- Four of these on the shoe of a stamping die carry the liners that run on the 50 mm posts of the lower half. They keep the two halves in line.
- Liner: hardened steel, 60.05 mm outside, 77 mm long, held by 0.05 mm of interference.
- Shoe: mild steel, 50 mm thick, ground flat, with a 53 mm hole for the post.
- Space on the shoe from the post axis: 75 mm each way along the strip, 64 mm inwards to the tool plates, 44 mm outwards to the shoe's edge. Height: up to 110 mm.
- The place of each housing is found at assembly, with the liner on its post. It must then stay there, and return there after removal.
- Load: side thrust between the halves. The ram force does not pass through it.
- Oil mist, 40 to 60 strokes a minute, two shifts.
- 48 a year, all alike.

A round boss on a flat foot suits sand casting. Cut from a solid block of 130 × 80 × 77 mm, about 70% would end as chips. With 48 alike a year, one simple pattern is worth having. Grey iron machines easily and damps vibration.

The boss is 77 mm high, so it supports the whole liner. It is 73 mm across with a 60 mm bore, which leaves a 6.5 mm wall round the press fit. A 78 mm collar stands 2 mm above the foot round its root.

The foot is 130 × 80 mm and 20 mm thick, longest along the strip, where there is most room. Its sides have 2 degrees of draft to leave the sand. The sole is machined square to the bore.

Raised pads, 2 mm high at both ends, are the only areas faced for screw heads. Four 9 mm holes take M8 screws and leave play for aligning on the post. Two 8 mm dowel holes, 108 mm apart, are then reamed together with the shoe and fix the place for good. But the foot is the same both ways round and all four housings are alike: turned or swapped, its bore would miss the post's line. So each housing gets its own number, 1 to 4, in 5 mm figures. The fitter stamps it once the holes are reamed, before the housing first comes off: on the pad at one end of the foot, between the dowel and a screw head, where 16 mm is free, and on the shoe beside that end. The housing goes back with the two numbers side by side.

The part in FreeCAD (millimetres):

```python
"""Bush housing."""

import math

import FreeCAD as App
import Part
from FreeCAD import Vector


def both(*places):
    """Places on both sides of the housing's own centre line, y = 0."""
    return [(x, side * y) for x, y in places for side in (-1, 1)]


CLEAR = {6: 6.6, 8: 9, 10: 11}
SHORT_DOWEL_D = 8
DOWEL_TIGHT = -0.01
LINER_D = 60
FLANGE_L, FLANGE_W, FLANGE_T, FLANGE_CORNER, PAD_H, PAD_X, PAD_R = 130, 80, 20, 3, 2, 38, 47
BOSS_D, BOSS_H, COLLAR_D, BOSS_CHAMFER, DRAFT = 73, 77, 78, 1, 2
FLANGE_SCREWS, FLANGE_DOWELS = both((-54, 27), (54, 27)), [(-54, 0), (54, 0)]


def holes(places, d):
    """Cutters for through holes."""
    return [Part.makeCylinder(d / 2, BOSS_H + 2, Vector(x, y, -1)) for x, y in places]


def outline(length, width, corner, z):
    """Rectangle with chamfered corners, centred on the z axis."""
    x, y = length / 2, width / 2
    points = [
        (x, y - corner), (x - corner, y), (corner - x, y), (-x, y - corner),
        (-x, corner - y), (corner - x, -y), (x - corner, -y), (x, corner - y),
    ]
    return Part.makePolygon([Vector(px, py, z) for px, py in points + points[:1]])


def make_flange(below=0, above=0):
    """The housing's foot, finished; below and above would add casting stock under the sole and on the screw pads."""
    slope = math.tan(math.radians(DRAFT))
    length, width = [size + 2 * below * slope for size in (FLANGE_L, FLANGE_W)]
    height = below + FLANGE_T + PAD_H + above
    inset = height * slope
    # the corner flats lean in by the draft too, which shortens them towards the top
    top_corner = FLANGE_CORNER - (2 - math.sqrt(2)) * inset
    sole = outline(length, width, FLANGE_CORNER, -below)
    top = outline(length - 2 * inset, width - 2 * inset, top_corner, height - below)
    flange = Part.makeLoft([sole, top], True, True)

    gap = Part.makeBox(2 * PAD_X, FLANGE_L, PAD_H + above, Vector(-PAD_X, -FLANGE_L / 2, FLANGE_T))
    gap = gap.fuse(Part.makeCylinder(PAD_R, PAD_H + above, Vector(0, 0, FLANGE_T)))
    return flange.cut(gap.removeSplitter())


collar = Part.makeCylinder(COLLAR_D / 2, FLANGE_T + PAD_H)
boss = Part.makeCylinder(BOSS_D / 2, BOSS_H)
rim = [e for e in boss.Edges if abs(e.CenterOfMass.z - BOSS_H) < 1e-6]
boss = boss.makeChamfer(BOSS_CHAMFER, rim)

housing = make_flange().fuse(collar).fuse(boss).removeSplitter()
cutters = holes([(0, 0)], LINER_D)
cutters += holes(FLANGE_SCREWS, CLEAR[8])
cutters += holes(FLANGE_DOWELS, SHORT_DOWEL_D + DOWEL_TIGHT)
# all housings are made alike: the number that shows each one's place and way round is stamped on a pad at assembly

result = housing.cut(cutters).removeSplitter()
Part.show(result)
```
